Tyre for a classroom robot car of about 200 g, running on vinyl, wood and thin carpet.

It goes on a plastic rim 40 mm across. In the rim's middle is a bead 0.6 high, 1.4 wide at its foot and 0.7 at its top. From the bead's middle the rim reaches 5.2 mm outward and 5.4 mm inward, falling away by 1 degree each side; the tyre shouldn't hang over either edge. Fitted, it must measure 46 mm across, because that sets the height of the car.

The motor can put 0.05 N m into the wheel at stall, and the tyre mustn't creep round the rim or walk off it sideways when the car turns on the spot. It should go on by hand, without glue. We need 20,000 a year.

Natural rubber grips smooth floors and stretches on without glue. The bore is moulded at 38.6 mm, 0.7 under the rim on the radius, a stretch of 3.6 percent. With rubber of about 2.5 MPa stiffness and some 3 mm thick, that presses on the rim with 0.014 MPa. At a friction of 0.5 it holds about 160 N mm, three times the stall torque.

A groove matching the bead keeps it from walking sideways. The width is 9.6 mm, so the rim stands out on both sides.

The tread is crowned by 0.3 mm and its shoulders are rounded by 1.2, so it scrubs less when the car turns on the spot. The mould parts round the middle of the tread and leaves a seam 0.1 high, which I count in the 46 mm. The groove is an undercut, but shallow enough to strip the tyre off its core.

The tread is moulded at 44.8 mm across, seam included, and grows to 46 mm on the rim. Rubber keeps its volume when it stretches, so a tyre moulded at 46 mm with this bore would measure about 47.2 mm on the rim, 1.2 too much. The part is drawn as moulded, bore and tread alike.

The part in FreeCAD (millimetres):

```python
"""Tyre."""

import FreeCAD as App
import Part
from FreeCAD import Vector
import math

TREAD_D = 44.8  # as moulded, seam included; it grows to 46 on the rim
TYRE_W = 9.6
TYRE_SHOULDER = 1.2
TYRE_CROWN = 0.3
TYRE_STRETCH = 0.7  # on the radius; the tyre is drawn as moulded
SEAM_W, SEAM_H = 0.3, 0.1
RIM_D = 40
BEAD_W, BEAD_H = 1.4, 0.6  # keeps the tyre on the rim

bore, tread, half = RIM_D / 2 - TYRE_STRETCH, TREAD_D / 2 - SEAM_H, TYRE_W / 2

# The crown leaves the seam parallel to the axis and drops by TYRE_CROWN at the side
rise = half - SEAM_W / 2
crown_r = (rise**2 + TYRE_CROWN**2) / (2 * TYRE_CROWN)
crown_c = Vector(tread - crown_r, 0, SEAM_W / 2)

# The shoulder touches the crown from inside, and the flat side
shoulder_z = half - TYRE_SHOULDER
angle = math.asin((shoulder_z - crown_c.z) / (crown_r - TYRE_SHOULDER))


def on_arc(centre, radius, a):
    return centre + Vector(radius * math.cos(a), 0, radius * math.sin(a))


shoulder_c = on_arc(crown_c, crown_r - TYRE_SHOULDER, angle)
crown_start = Vector(tread, 0, SEAM_W / 2)
crown_end = on_arc(crown_c, crown_r, angle)
side_end = Vector(shoulder_c.x, 0, half)

# Upper half of the section, from the bead groove round to the seam
points = [
    Vector(bore + BEAD_H, 0, BEAD_W / 4),
    Vector(bore, 0, BEAD_W / 2),
    Vector(bore, 0, half),
    side_end,
]
upper = [Part.LineSegment(a, b).toShape() for a, b in zip(points, points[1:])]
shoulder_mid = on_arc(shoulder_c, TYRE_SHOULDER, (angle + math.pi / 2) / 2)
upper.append(Part.Arc(side_end, shoulder_mid, crown_end).toShape())
upper.append(Part.Arc(crown_end, on_arc(crown_c, crown_r, angle / 2), crown_start).toShape())
upper.append(Part.LineSegment(crown_start, Vector(tread + SEAM_H, 0, SEAM_W / 2)).toShape())

# Lower half, from the seam back to the bead groove
lower = [e.mirror(Vector(0, 0, 0), Vector(0, 0, 1)) for e in reversed(upper)]

seam_edge, bead_edge = [
    Part.LineSegment(Vector(x, 0, z), Vector(x, 0, -z)).toShape()
    for x, z in ((tread + SEAM_H, SEAM_W / 2), (bore + BEAD_H, BEAD_W / 4))
]

section = Part.Face(Part.Wire(upper + [seam_edge] + lower + [bead_edge]))
tyre = section.revolve(Vector(0, 0, 0), Vector(0, 0, 1), 360)

result = tyre
Part.show(result)
```
